We need the window in front of a robotic mower's fill light, which helps its cameras at dusk. It closes an opening in the camera face, a plastic plate 2.5 mm thick.

Take the middle of the opening, on the plate's rear face, as datum. The opening is 64 mm wide and 9 mm high with 3 mm corners. It runs straight for the first 1.5 mm forward, then flares to the front. The lamp's face, 58 x 6 mm, stands 2.5 mm behind the datum. Behind the plate, screw bosses begin 37 mm to each side and the lens pockets 9.5 mm above.

The window is fitted from behind. It sees sun, rain, a garden hose and the odd twig. We build 50,000 a year.

The window must pass light, take a knock and keep water out, so it is polycarbonate, injection moulded. The grade must be UV-stabilised, because plain polycarbonate yellows and turns brittle in the sun.

It is a plug with a flange behind it. The plug measures 63.8 x 8.8 mm, 0.08 mm clear all round, so it drops in by hand and centres itself. It is 1.3 mm thick and ends just before the flare, which leaves its face 1.2 mm behind the front of the plate, out of the way of twigs.

The flange overlaps the opening by 1.3 mm on every side. That gives a continuous land for adhesive, and a push from the front is the only load that the bond has to hold. At 1.2 mm thick it leaves 1.3 mm to the lamp. At 66.6 x 11.6 mm it stays clear of bosses and lens pockets.

With the flange at one end and no undercut, a plain two-part mould makes it.

The model, in OpenSCAD:

```openscad
// Light window. x is forward, y to the mower's left, z up; the middle of the opening on the plate's rear face lies at (398.5, 0, 186.5).

$fn = 96;

WALL = 2.8;  // the mower's general wall; the camera face's plate is 0.3 thinner
BEZEL_X = 401;
LIGHT_Z = 186.5;
LIGHT_SIZE = [64, 9];
LIGHT_R = 3;
eps = 0.01;

// The light's outline, drawn in by inset.
module outline(inset = 0) {
    offset(r = LIGHT_R - inset)
        square([LIGHT_SIZE[0] - 2 * LIGHT_R, LIGHT_SIZE[1] - 2 * LIGHT_R], center = true);
}

// The outline in y and z, extruded from x0 to x1.
module light(x0, x1, inset) {
    translate([x0, 0, LIGHT_Z])
        rotate([90, 0, 90])
            linear_extrude(height = x1 - x0)
                outline(inset);
}

union() {
    // pane in the plate's opening
    light(BEZEL_X - WALL + 0.3 - eps, BEZEL_X - 1.2, 0.08);
    // flange behind the plate
    light(BEZEL_X - WALL - 0.9, BEZEL_X - WALL + 0.3, -1.3);
}
```
